Two parallel tubes form a robot's forearm, and a thin sheet across them keeps them from racking. The sheet needs a fixing point on each tube, at two places along it.

Requirements:
- Tube: titanium, 25 mm outside, only 1 mm thick. It must not be pierced, because the forearm is washed daily with hot jets and caustic foam.
- Sheet: 2 mm thick, parallel to the plane of the tubes, with its near face between 17 and 25 mm from the tube's axis. One M5 × 8 hexagon screw holds it at each point, through a 5.5 mm hole.
- Load at each point: up to 300 N, in any direction.
- The part moves with the arm and should be light.
- Volume: 400 a year.

With a 1 mm wall that may not be drilled, the thread has to sit in something round the tube. This collar is welded on, so it is titanium like the tube. Its outline is laser cut from 10 mm plate, then the bore is finished and the thread tapped in a jig.

The band is 33 mm outside and 25.1 mm inside, which slides over the tube and leaves about 4 mm of wall to weld. On one side a pad 10 mm wide rises to 19 mm from the axis, 2.5 mm above the band, so the sheet lies on flat pads only.

That height also follows from the screw. An M5 × 8 goes 6 mm in beyond the 2 mm sheet, so its tip stops 13 mm from the axis. The tube's surface is at 12.5 mm, and the screw cannot touch it. The thread runs right through the pad, so all 6 mm hold.

CAD program (FreeCAD, mm):

```python
"""Web collar."""

import FreeCAD as App
import Part
from FreeCAD import Vector

SLEEVE_PLAY = 0.1
FOREARM_EYE = dict(width=30, sleeve=28, length=58, tube=25)
SCREW = 5
BAND_D, BAND_W, PAD_H, PAD_W = 33, 10, 19, 10  # the collars, and the pads on them that the web lies on

base = Vector(0, 0, -BAND_W / 2)
band = Part.makeCylinder(BAND_D / 2, BAND_W, base)
pad = Part.makeBox(PAD_W, PAD_H, BAND_W, Vector(-PAD_W / 2, 0, -BAND_W / 2))
bore = Part.makeCylinder((FOREARM_EYE["tube"] + SLEEVE_PLAY) / 2, BAND_W, base)
screw_hole = Part.makeCylinder(SCREW / 2, PAD_H, Vector(0, 0, 0), Vector(0, 1, 0))

part = band.fuse(pad).removeSplitter()
part = part.cut(bore).cut(screw_hole)

result = part.removeSplitter()
Part.show(result)
```
